Four upright screws raise the deck of a cart-lifting vehicle, and this is one of them (1,200 a year). Take the top of its upper bearing as zero. Two 6203 bearings, 17 mm bore and 12 mm wide each, lie directly below. Under them hangs a gear with a 14 mm bore 23 mm long, a 5 x 5 x 16 key, and a washer with an M5 screw to hold it. A bronze nut, Tr20 x 4 and 32 mm long, starts with its lower end at +10 and climbs 50 mm. The load is 1.1 kN downward at rest, between 1.5 kN down and 0.4 kN up while the vehicle brakes at 1.2 m/s², or 2.3 kN if the drive runs into its end stop, and the deck must not sink when power is off. The lowered deck is 158 mm above zero.

The nut covers heights from 10 to 92 mm, so the thread runs from 10 to 98. Its lead angle is atan(4 / (π x 18)) = 4°, below the 6° or so of greased steel on bronze, so the load can't turn it back.

I turn it in one piece from C45, 144 mm long. A 22 mm collar rests on the upper bearing and takes the load. Below it come the 17 mm journal and a 14 mm seat with a milled keyway. The journal stops 0.5 mm short of the lower bearing's face and the shaft 1 mm short of the gear's, so the end screw clamps gear and bearing rings against the collar with no play.

A 15 mm relief lets the threading tool run out. It is the thinnest plain section above the bearings: 2.3 kN over 177 mm² gives 13 MPa.

CAD program (build123d, mm):

```python
"""Lead screw."""

import math
from build123d import *

LEAD_IN = 0.5
PARALLEL_KEY_B = 5  # width
PARALLEL_KEY_L = 16  # length over the round ends
SHAFT_D = 14
KEY = PARALLEL_KEY_B
KEY_L = PARALLEL_KEY_L
KEY_SUNK = 3
BEARING_ID = 17
BEARING_W = 12
SCREW_D, SCREW_LEAD, SCREW_TOP, COLLAR_D, COLLAR_T, RELIEF_D, RELIEF_L = 20, 4, 98, 22, 3, 15, 7  # Tr20 x 4
THREAD_ROOT = 15.5
THREAD_TIP = 1.45
THREAD_ANGLE = 30
GEAR_SEAT = 22
UP = (Align.CENTER, Align.CENTER, Align.MIN)


def rod(d, z0, z1, places=((0, 0),), mode=Mode.ADD, plane=Plane.XY):
    with Locations(plane.offset(z0)):
        with Locations(*places):
            Cylinder(d / 2, z1 - z0, align=UP, mode=mode)


def bore(d, z0, z1, places=((0, 0),), plane=Plane.XY):
    rod(d, z0, z1, places, Mode.SUBTRACT, plane)


def half_section(profile):
    """A turned piece's half section from (diameter, z) pairs."""
    with BuildSketch(Plane.XZ) as section:
        Polygon(*[(d / 2, z) for d, z in profile], align=None)
    return section.sketch


SCREW_END = -2 * BEARING_W - GEAR_SEAT
SCREW_KEY_Z = SCREW_END + GEAR_SEAT / 2
SCREW_JOURNALS = [(SHAFT_D - 1.02, SCREW_END), (SHAFT_D - 0.02, SCREW_END + LEAD_IN), (SHAFT_D - 0.02, 0.5 - 2 * BEARING_W),
                  (BEARING_ID - 1, 0.5 - 2 * BEARING_W), (BEARING_ID, 1 - 2 * BEARING_W), (BEARING_ID, 0), (COLLAR_D, 0)]
SCREW_THREAD = [(RELIEF_D, SCREW_TOP), (SCREW_D, SCREW_TOP - 2.5), (SCREW_D, COLLAR_T + RELIEF_L)]
END_TAP = 13


def keyseat(z):
    with BuildSketch(Plane.YZ.offset(SHAFT_D / 2 - KEY_SUNK)) as seat:
        with Locations((0, z)):
            SlotOverall(KEY_L, KEY, rotation=90)
    extrude(seat.sketch, amount=KEY, mode=Mode.SUBTRACT)


def trapezoidal_thread(root_d, open_d, z0, z1):
    """A right-hand groove that is THREAD_TIP wide at its root; its middle passes +x at z0."""
    wide = THREAD_TIP / 2 + abs(open_d - root_d) / 2 * math.tan(math.radians(THREAD_ANGLE / 2))
    with BuildPart(mode=Mode.PRIVATE) as turn:
        section = half_section([(root_d, -THREAD_TIP / 2), (open_d, -wide), (open_d, wide), (root_d, THREAD_TIP / 2)])
        with BuildLine() as path:
            Helix(SCREW_LEAD, SCREW_LEAD, root_d / 2)
        sweep(section, path.line, is_frenet=True)
    for z in range(z0, z1, SCREW_LEAD):
        add(turn.part.moved(Pos(0, 0, z)), mode=Mode.SUBTRACT)


SCREW_THREAD_Z = COLLAR_T + 3

with BuildPart() as screw:
    revolve(half_section([(0, SCREW_END), *SCREW_JOURNALS, (COLLAR_D, COLLAR_T), (RELIEF_D, COLLAR_T), (RELIEF_D, COLLAR_T + RELIEF_L),
                          *SCREW_THREAD[::-1], (0, SCREW_TOP)]))
    trapezoidal_thread(THREAD_ROOT, SCREW_D + 0.6, SCREW_THREAD_Z, SCREW_TOP + 1)
    keyseat(SCREW_KEY_Z)
    bore(5, SCREW_END, SCREW_END + END_TAP)
    bore(4.2, SCREW_END, SCREW_END + END_TAP + 3)

result = screw.part
```
